This screw closes a small vise by pulling the moving jaw toward a fixed post. Measure from the post's outer face, positive toward the jaw.

- Post: 10 mm thick, plain 8.1 mm bore. The screw turns in it without advancing.
- Retainer behind the post: bought E-clip DIN 6799 size 6, 0.7 mm thick, for a 6 mm groove. It needs a little end play.
- Moving jaw: M8 x 1.25 right-hand thread, 10 mm long. It starts at 34 mm when closed and at 64 mm when fully open, where six turns must still hold.
- The plate below ends at 72.5 mm; don't pass it.
- Handle: a loose 3.5 mm bar with knurled ends, through the head.
- In front of the post: 20 mm of room.
- Loads: 1.2 N m of torque, 960 N of tension, and up to 7 N m of bending at the thread.
- Indoors, damp hands, greased thread.
- 100,000 a year, at low cost.

At 100,000 a year, cold heading and thread rolling beat turning from bar, so the screw is C10C steel, nickel plated against damp hands. Only the clip's groove is turned, and the head is cross-drilled.

A 9.5 mm shoulder bears on the post and takes the whole pull, so the clip only works when the jaws open. The groove starts at 10.5 mm, which leaves 0.5 mm of end play.

The thread is rolled from a 7.15 mm blank, and a cone leads down to it from the 8 mm shank. It starts at 22 mm, well ahead of the closed jaw, and ends at 72 mm, so 8 mm is still engaged at full opening. If all 7 N m reach the post, the 6 mm groove sees 330 MPa in bending, at the limit of the worked steel.

The head is 11.5 mm across and 9.5 mm long, with a 4 mm cross hole that lets the bar slide.

The part in FreeCAD (millimetres):

```python
"""Jaw screw."""

import math

import FreeCAD as App
import Part
from FreeCAD import Vector

THREAD = 8
POST_T = 10
HEAD_L = 9.5
HEAD_R = 0.8
POINT = 0.4
BLANK_D = 7.15
JAW_HEAD_D, CROWN, NECK_L = 11.5, 0.6, 3
NECK_D = 9.5
SHANK_D, SHANK_END, CONE_END, THREAD_START = 8, 18.5, 20, 22
JAW_SCREW_L = 72
JAW_BAR_Z = -NECK_L - (HEAD_L - CROWN) / 2
CLIP_GROOVE_D = 6
CLIP_GROOVE_W = 0.75
END_PLAY = 0.5
CLIP_X = POST_T + END_PLAY
CROSS_HOLE = 4


def turned(section):
    """A half section (radius, z) revolved about z."""
    return Part.Face(section).revolve(Vector(0, 0, 0), Vector(0, 0, 1), 360)


def rolled(r, start, end):
    """Corners of a thread that is rolled up from the blank, with its point."""
    step = [(r, start)] if r > BLANK_D / 2 else []
    return step + [(r, end - POINT), (r - POINT, end)]


def jaw_screw_section(thread_d=THREAD):
    """The screw as headed and rolled, before its groove is turned."""
    end, r = -NECK_L - HEAD_L, thread_d / 2
    crown_r = ((JAW_HEAD_D / 2) ** 2 + CROWN**2) / (2 * CROWN)
    mid_x = JAW_HEAD_D / 4
    mid_z = end + crown_r - math.sqrt(crown_r**2 - mid_x**2)
    crown = Part.Arc(
        Vector(0, 0, end),
        Vector(mid_x, 0, mid_z),
        Vector(JAW_HEAD_D / 2, 0, end + CROWN),
    ).toShape()
    corners = [
        (JAW_HEAD_D / 2, end + CROWN),
        (JAW_HEAD_D / 2, -NECK_L), (NECK_D / 2, -NECK_L), (NECK_D / 2, 0),
        (SHANK_D / 2, 0), (SHANK_D / 2, SHANK_END), (BLANK_D / 2, CONE_END),
        (BLANK_D / 2, THREAD_START), *rolled(r, THREAD_START, JAW_SCREW_L), (0, JAW_SCREW_L),
        (0, end),
    ]
    outline = Part.makePolygon([Vector(x, 0, z) for x, z in corners])
    return Part.Wire([crown] + outline.Edges)


screw = turned(jaw_screw_section())
head_edges = [
    e for e in screw.Edges
    if not e.Degenerated
    and isinstance(e.Curve, Part.Circle)
    and abs(e.Curve.Radius - JAW_HEAD_D / 2) < 1e-3
]
screw = screw.makeFillet(HEAD_R, head_edges)

clip_groove = Part.makeCylinder(JAW_HEAD_D / 2, CLIP_GROOVE_W, Vector(0, 0, CLIP_X)).cut(
    Part.makeCylinder(CLIP_GROOVE_D / 2, CLIP_GROOVE_W, Vector(0, 0, CLIP_X))
)
cross_hole = Part.makeCylinder(
    CROSS_HOLE / 2, 2 * JAW_HEAD_D, Vector(-JAW_HEAD_D, 0, JAW_BAR_Z), Vector(1, 0, 0)
)

result = screw.cut(clip_groove).cut(cross_hole)
Part.show(result)
```
